- In a robot's wrist, this gear turns the tool flange's drive through a right angle at 1 to 1.
- Datum: the point where the two gear axes cross; z runs along this part's axis.
- Mating gear: 18 straight bevel teeth, module 1.75, 20°, 7 mm wide, cone tip at the datum.
- Bearing: 25 × 37 × 7 mm, from z = 18.5 to 25.5, with a 0.5 mm shim on its gear side and another between it and the driver's shoulder.
- Driver: a gear whose 11.97 mm stub enters from z = 26 down to z = 16. Its shoulder lies at z = 26. Three fitted 3 mm pins on an 18.5 mm circle carry the torque and stand 5.9 mm deep in this part.
- Torque 8 Nm rated, 15 Nm peak, both ways.
- Greased and sealed.
- 1,200 a year.

At 15 Nm the teeth carry about 15 / 0.0133 = 1.1 kN at mid-face on a gear only 33.5 mm across. That needs case-hardened flanks, so the part is 16MnCr5, turned, its tooth gaps milled one by one, then hardened and lapped with its mate.

One to one fixes 18 teeth. Behind them a flat back at z = 18 takes the shim, which sets the mesh. The 25.01 mm journal follows and ends at 25.9, just short of the driver's shoulder.

The 12 mm bore centres the driver's stub, and bore and journal are both ground, so the two gears run on one axis. The pins stand midway in the ring between them, with 1.75 mm of steel on either side. Each carries 15 / 0.00925 / 3 = 540 N, or 76 MPa in shear. Fitted pins leave no play, which a sliding key would.

CAD program (CadQuery, mm):

```python
"""Idler mitre."""

from math import acos, atan2, cos, degrees, hypot, pi, radians, sin, sqrt, tan
import cadquery as cq

lead_in = 0.5
cut_play, honing_stock = 0.04, 0.005  # in modules a mesh; off each flank
K5 = 0.01
bevel_cutter = 1.5  # a ball mill, which leaves round roots

module, teeth, face, addendum, run_in, run_out = 1.75, 18, 7, 0.8, 2.8, 3
mitre_back, idler_joint, idler_pin_circle = 18, 26, 18.5
mitre_bore = 12

pitch_radius = module * teeth / 2
cone_distance = module * hypot(teeth, teeth) / 2
toe = 1 - face / cone_distance
bevel_tip = addendum * module
thinning = cut_play * module / 2 + 2 * honing_stock  # by how much a finished tooth is thinner than one without play


def half_tooth(module, teeth, play, r):
    """Half the angle that a 20 degree involute tooth takes up at radius r."""
    pressure = radians(20)
    local = acos(min(1, module * teeth / 2 * cos(pressure) / r))
    return degrees((pi / 2 - play / module) / teeth + tan(pressure) - pressure - tan(local) + local)


def bevel_gap():
    """Half a tooth gap on the back cone as (height, across): the root, then the flank from its foot to its top."""
    back_teeth = teeth * sqrt(2)
    radius = module * back_teeth / 2

    def flank(height):
        r = radius + height
        angle = radians(180 / back_teeth - half_tooth(module, back_teeth, thinning, r))
        return r * cos(angle) - radius, r * sin(angle)

    for step in range(300):
        foot, above = flank(-step / 100), flank(0.01 - step / 100)
        slope = atan2(above[1] - foot[1], above[0] - foot[0])
        if foot[1] / cos(slope) <= bevel_cutter / 2 / toe + 0.02:
            break
    root = (foot[0] + foot[1] * tan(slope) - foot[1] / cos(slope), 0)
    return root, [flank((bevel_tip + 0.2 + step / 100) * k / 5 - step / 100) for k in range(6)]


def gap_section(distance):
    """The outline of a tooth gap, square to the pitch cone at a distance from the apex."""
    share = distance / cone_distance
    root, flank = bevel_gap()
    left = [(h * share, a * share) for h, a in flank]
    right = [(h, -a) for h, a in left]
    return (
        cq.Workplane(cq.Plane(origin=(0, 0, 0), xDir=(1, 0, -1), normal=(1, 0, 1)))
        .workplane(offset=distance)
        .spline(left[::-1])
        .threePointArc((root[0] * share, 0), right[0])
        .spline(right[1:], includeCurrent=True)
        .threePointArc(((bevel_tip + 0.5) * share, 0), left[-1])
        .close()
        .val()
    )


# The blank with its hub and bore
tip_r = pitch_radius + bevel_tip * cos(pi / 4)
tip_z = pitch_radius - bevel_tip * sin(pi / 4)
hub_r, hub_end = (25 + K5) / 2, idler_joint - 0.1
blank = (
    cq.Workplane("XZ")
    .polyline([
        (mitre_bore / 2, tip_z * toe),
        (tip_r * toe, tip_z * toe),
        (tip_r, tip_z),
        (tip_r, mitre_back),
        (hub_r, mitre_back),
        (hub_r, hub_end - lead_in),
        (hub_r - lead_in, hub_end),
        (mitre_bore / 2 + lead_in, hub_end),
        (mitre_bore / 2, hub_end - lead_in),
    ])
    .close()
    .revolve(360, (0, 0, 0), (0, 1, 0))
)

# Straight bevel teeth, one of them on +X
gap = cq.Solid.makeLoft(
    [gap_section(cone_distance - face - run_in), gap_section(cone_distance + run_out)], True
)
gaps = cq.Workplane("XY").newObject([
    gap.rotate(cq.Vector(0, 0, 0), cq.Vector(0, 0, 1), 360 * (k + 0.5) / teeth) for k in range(teeth)
])

# Reamed holes for the idler pins, each with its drilled pilot
pin_d, pin_depth = 3, 6
pilot_r, pilot_depth = (pin_d - 0.15) / 2, pin_depth + 1
pin_hole = (
    cq.Workplane("XZ", origin=(0, 0, idler_joint))
    .polyline([
        (0, 0),
        (0, -pilot_depth - pilot_r / tan(radians(140 / 2))),
        (pilot_r, -pilot_depth),
        (pilot_r, -pin_depth),
        (pin_d / 2, -pin_depth),
        (pin_d / 2, 0),
    ])
    .close()
    .revolve(360, (0, 0, 0), (0, 1, 0))
    .val()
)
idler_pins = (
    cq.Workplane("XY")
    .polarArray(idler_pin_circle / 2, 0, 360, 3)
    .eachpoint(lambda loc: pin_hole.moved(loc))
)

result = blank.cut(gaps).cut(idler_pins)
```
